We need the motor-side half of a robot gripper's case, which keeps fingers and splashes out of the gears. Measure heights from the gripper's mid-plane, where the other half begins, and lengths from the wrist face. That half widens from 74 at the wrist to 96, and ends at 95. The side plate's outer face is at 11.5, with M2.5 threads at 22 along and 30 either side, and at 74 along and 39.5 either side. The plates start 6 along, 66 wide, and grow to 86; an adapter 66 across fills the 6 before them. On this side's plate the gears reach a height of 18.5, and the motor's foot 20. A motor 42 across stands at 73 along, 4 off centre, and reaches a height of 42. Its 4 mm lead arrives from the wrist at a height of 33. The finger links, 19 thick about the mid-plane, swing out from 42 along on both sides and at the end. The case carries only knocks and its own weight; 200 a year.

With 200 a year and a motor standing out of one side, a mould doesn't pay. I sinter the case from PA12, then fill and paint it. The wall is 2.2 mm, and 2 round the motor.

The case is 96 mm wide and 23 high, with a round hump 52 across over the motor. The hump rises to 46, which leaves 2 mm above the motor and about 2 round it. A 5.5 mm hole in its wrist side takes the lead. Two blanked round ports mark its flank.

From 42 mm along, the wall stops 10.2 above the mid-plane, so the links pass with 0.7 to spare. A notch 70 wide at the wrist clears the side plates.

The hollow that lets the case slip over the motor cuts through the end wall. If the hump's wall began at a height of 19.5 all round, that would leave a gap 17 wide from 10.2 up to there, where splashes get in to the gears. So the hump's wall, out to 26 from the motor's axis, runs down to 10.2 where it stands out past the end wall.

Four 6 mm bosses stand on the side plate, so the screws pull against metal and don't bend the shell. Round each head the wall is thickened inward to 3.5; with a counterbore 2 deep, 1.5 of nylon still joins it to the boss.

The model, in build123d:

```python
"""Hand back."""

import math
from functools import cache
from build123d import *

CLEAR = {2.5: 2.9, 3: 3.4, 4: 4.5, 5: 5.5, 6: 6.6, 8: 9}
COUNTERBORE = {2.5: 5.5, 4: 8}  # DIN 974-1


def polar(radius, angle):
    return radius * math.cos(math.radians(angle)), radius * math.sin(math.radians(angle))


ADAPTER_T = 6
TONGUE = (13, 56, 16)
HAND_HALF, HAND_LENGTH, HAND_SHELL, HAND_SLOT = 23, 95, 2.2, 10.2
SIDE_PLATE_T = 5
PIVOT = (32, 46)
MODULE = 0.8
SECTOR_TEETH = 80
PINION_TEETH = 17
PINION_ANGLE = 136
PINION_AT = tuple(p + q for p, q in zip(PIVOT, polar(MODULE * (SECTOR_TEETH + PINION_TEETH) / 2, PINION_ANGLE)))
HUMP_D = 52
HUMP_H = 46
LEAD_HEIGHT = 33
HUMP_PORTS, HUMP_PORT_D = (-11, 11), 15  # two blanked ports in the hump's side
SHELL_SCREWS = [(s * y, z) for y, z in ((30, 22), (39.5, 56), (39.5, 74), (20.5, 86)) for s in (-1, 1)]
SHELL_PAD_D, SHELL_PAD_T = 8.5, 3.5  # the case's wall is thickened inward round each screw's head
UP = (Align.CENTER, Align.CENTER, Align.MIN)
DOWN = (Align.CENTER, Align.CENTER, Align.MAX)


def outline(*corners, plane=Plane.XY):
    """A closed sketch through corners (x, y), (x, y, "c", chamfer) or (x, y, "r", radius)."""
    with BuildSketch() as shape:
        with BuildLine():
            Polyline(*[c[:2] for c in corners], close=True)
        make_face()
        for x, y, *edge in corners:
            if edge:
                corner = shape.vertices().sort_by_distance((x, y, 0))[0]
                (chamfer if edge[0] == "c" else fillet)(corner, edge[1])
    return plane * shape.sketch


def half_section(*corners):
    """The section of a turned piece, from corners (diameter, z, ...)."""
    return outline(*[(d / 2, *rest) for d, *rest in corners], plane=Plane.XZ)


def turned(*corners):
    with BuildPart() as part:
        revolve(half_section(*corners), Axis.Z)
    return part.part


def drill(points, d, depth, face=Location()):
    """Plain holes from a face, which looks along its own +Z."""
    with Locations(*[face * Pos(*p) for p in points]):
        Cylinder(d / 2, depth, align=DOWN, mode=Mode.SUBTRACT)


def radial(angle, diameter, z):
    """A face on a cylinder about Z, looking outward."""
    return Rot(0, 0, angle) * Pos(diameter / 2, 0, z) * Rot(0, 90, 0)


def block(x, y, z, radius=0, mode=Mode.ADD):
    """A box between the limits (from, to) on each axis, with its upright edges rounded."""
    with BuildSketch(Plane.XY.offset(z[0]), mode=Mode.PRIVATE) as base:
        with Locations((sum(x) / 2, sum(y) / 2)):
            RectangleRounded(x[1] - x[0], y[1] - y[0], radius) if radius else Rectangle(x[1] - x[0], y[1] - y[0])
    extrude(base.sketch, z[1] - z[0], mode=mode)


def rod(points, d, depth, face=Location()):
    """Round bosses that stand on a face."""
    with Locations(*[face * Pos(*p) for p in points]):
        Cylinder(d / 2, depth, align=UP)


def top_edges(part):
    return part.faces().sort_by(Axis.Z)[-1].outer_wire().edges()


def hand_body(wall):
    with BuildPart() as body:
        extrude(outline((wall - 37, ADAPTER_T + 0.3 + wall, "r", 8 - wall), (37 - wall, ADAPTER_T + 0.3 + wall, "r", 8 - wall), (48 - wall, 46, "r", 40),
                        (48 - wall, HAND_LENGTH - wall, "r", 14 - wall), (wall - 48, HAND_LENGTH - wall, "r", 14 - wall), (wall - 48, 46, "r", 40)), HAND_HALF - wall)
        fillet(top_edges(body), 5 - wall)
    return body.part


def hand_shell(screws):
    """Half of the white case, with the slot that the links swing in."""
    plate = TONGUE[0] / 2 + SIDE_PLATE_T
    add(hand_body(0))
    add(hand_body(HAND_SHELL), mode=Mode.SUBTRACT)
    block((-60, 60), (42, 110), (0, HAND_SLOT), mode=Mode.SUBTRACT)
    block((-35, 35), (0, ADAPTER_T + 7), (0, plate + 0.3), mode=Mode.SUBTRACT)
    rod(screws, 6, HAND_HALF - plate - 1, Pos(0, 0, plate))
    rod(screws, SHELL_PAD_D, SHELL_PAD_T - 1, Pos(0, 0, HAND_HALF - SHELL_PAD_T))
    drill(screws, CLEAR[2.5], HAND_HALF, Pos(0, 0, HAND_HALF))
    drill(screws, COUNTERBORE[2.5], 2, Pos(0, 0, HAND_HALF))


HUMP_SCREWS = SHELL_SCREWS[:2] + SHELL_SCREWS[4:6]


@cache
def make_hand_back():
    with BuildPart() as shell:
        hand_shell(HUMP_SCREWS)
        add(Pos(*PINION_AT) * turned((0, HAND_HALF - 3.5), (HUMP_D, HAND_HALF - 3.5), (HUMP_D - 2, HUMP_H, "r", 8), (0, HUMP_H)))
        with BuildPart():  # the hump's wall runs down past the end wall, which the motor's hollow cuts through
            rod([PINION_AT], HUMP_D, HAND_HALF - 3.5 - HAND_SLOT, Pos(0, 0, HAND_SLOT))
            block((-HUMP_D, HUMP_D), (HAND_LENGTH - HAND_SHELL / 2, HAND_LENGTH + HUMP_D), (0, HAND_HALF), mode=Mode.INTERSECT)
        ports, side = [(0, y) for y in HUMP_PORTS], Pos(*PINION_AT) * radial(180, HUMP_D + 2, LEAD_HEIGHT)
        rod(ports, HUMP_PORT_D, HUMP_D / 2, side * Pos(0, 0, -HUMP_D / 2))
        drill(ports, HUMP_PORT_D - 3, 1, side)
        add(Pos(*PINION_AT) * turned((0, 0), (HUMP_D - 4, 0), (HUMP_D - 6, HUMP_H - 2, "r", 6), (0, HUMP_H - 2)), mode=Mode.SUBTRACT)
        drill([(0, 0)], 5.5, 8, Pos(PINION_AT[0], PINION_AT[1] - HUMP_D / 2 - 1, LEAD_HEIGHT) * Rot(90, 0, 0))  # for the lead from the tool flange
    return shell.part


result = make_hand_back()
```
